Each support leg of a pallet stacker rolls on two wheels, one behind the other, that rock together over floor joints. Two side plates carry the pair, and this is one of them.

Take the rocking pivot as origin, 40 mm above the floor. The pivot is a pin of 19.95 mm diameter, on which the plate turns by 3 degrees each way. The wheels are 80 mm in diameter and 106 mm apart, the pivot midway. Their fixed axles have ground ends of 18.05 mm that should hold in the plates without screws. The axle shoulders set the two plates 74 mm apart, inside a leg that is 96 mm wide between its walls. Lengthwise the leg is open for 100 mm to each side of the pivot.

The pin loads each plate with 3.8 kN, shared between the two axles. The floors are dry but dusty. 1,600 a year.

The leg leaves 11 mm beside each axle shoulder, so 10 mm plate fits with 1 mm to spare against the leg's wall.

Each axle returns 1.9 kN at 53 mm, which bends the plate with 100 N m at the pivot. That is also where the largest hole is. With 44 mm of height the section left there has W = 2,920 mm³ and sees 34 MPa. The same height keeps at least 12 mm of steel round every hole and the lower edge 18 mm off the floor.

The ends are full rounds about the axles. The plate is symmetrical, so all four on a truck are the same piece and cannot be fitted the wrong way round.

S355 is laser-cut, tumbled and blackened. A laser edge is too rough for a press fit or a pivot, so all three holes are reamed: 20 mm for the pin, and 18 mm for the axle ends, which then press in with 0.05 mm.

The model, in CadQuery:

```python
"""Bogie plate, drawn lying flat: z runs along the pivot, and the axles lie on x."""

import cadquery as cq

SIDES = (-1, 1)  # the two axles, one to each side of the pivot
TANDEM = 106
PIN_D = 20
BOGIE_T = 10
BOGIE_H = 44
STUB_D = 18

result = (
    cq.Workplane("XY")
    .slot2D(TANDEM + BOGIE_H, BOGIE_H)
    .extrude(BOGIE_T)
    .cut(cq.Workplane("XY").circle(PIN_D / 2).extrude(BOGIE_T))
    .cut(
        cq.Workplane("XY")
        .pushPoints([(k * TANDEM / 2, 0) for k in SIDES])
        .circle(STUB_D / 2)
        .extrude(BOGIE_T)
    )
)
```
